Eight magnets in a ring need a carrier on a servo motor's shaft. Three carriers sit end to end, so 9,000 are needed a year, all alike.

Sizes are from the shaft's axis. The shaft is 31.97 mm across. A key 5 mm wide and about 22 mm long stands up to 18 mm radius; it drives the carrier and sets its angle. The middles of the two nearest magnets lie 22.5° either side of the key.

Each magnet is 24.8 mm long, 17 mm wide and 5 mm thick at its crown, with a flat base, and is glued on. The crowns must lie at 28 mm radius. A glass band is wound over them. Each carrier has 25 mm of shaft.

It carries a third of the 25.6 N m peak torque and the magnets' return flux, at 4,000 rpm. It is glued to the shaft.

The section is constant, magnetic and full of flats that would be slow to mill, so the core is pressed from iron powder and sintered. Only the bore is finished afterwards, to 32 H7. The 0.03 mm of play holds glue, and avoids the hoop stress that a press fit would put into sintered metal.

Eight flat seats lie at 23 mm radius, which brings the 5 mm magnets to 28 mm. Each seat is 17.2 mm wide, between low ribs that space the magnets while the glue sets. There is 7 mm of steel under the seats for the return flux.

The keyway is 5.15 mm wide and reaches 18.3 mm radius, clear of the key's top. It lies under a rib, where at least 5.2 mm of steel remains; under the middle of a seat there would be 4.7 mm. A torque of 8.5 N m presses the key's flank with less than 20 MPa.

The model, in CadQuery:

```python
"""Rotor core."""

import math

import cadquery as cq

LEAD_IN = 0.5
SHEETS = 150
SHEET_T = 0.5
STACK_L = SHEETS * SHEET_T
SEAT_D = 32
ROTOR_KEY = 5
CORE_KEYWAY_W = ROTOR_KEY + 0.15
CORE_KEYWAY_TOP = SEAT_D / 2 + 2.3
POLES, ROWS = 8, 3
POLE_PITCH = 360 / POLES
CORE_D, CORE_FLAT, CORE_L = 51, 23, STACK_L / ROWS
MAGNET_W = 17
MAGNET_PLAY = 0.2
MAGNET_EDGE = 0.3


def core_outline():
    """Eight flat magnet seats with a rib between each two."""
    return (
        cq.Workplane("XY")
        .polygon(POLES, CORE_D / math.cos(math.pi / POLES))
        .extrude(CORE_L)
        .polarArray(CORE_FLAT + MAGNET_W / 2, 0, 360, POLES)
        .rect(MAGNET_W, MAGNET_W + MAGNET_PLAY)
        .cutBlind(CORE_L)
        .edges("|Z")
        .fillet(MAGNET_EDGE)
    )


def core_keyway():
    """It lies under a rib, where the core is thickest."""
    return (
        cq.Workplane("XY")
        .box(CORE_KEYWAY_TOP, CORE_KEYWAY_W, CORE_L, centered=(False, True, False))
        .edges("|Z")
        .fillet(0.5)
        .rotate((0, 0, 0), (0, 0, 1), 90 - POLE_PITCH / 2)
    )


core = (
    core_outline()
    .cut(cq.Workplane("XY").circle(SEAT_D / 2).extrude(CORE_L))
    .edges(cq.selectors.RadiusNthSelector(-1))
    .chamfer(LEAD_IN)
    .cut(core_keyway())
)

result = core
```
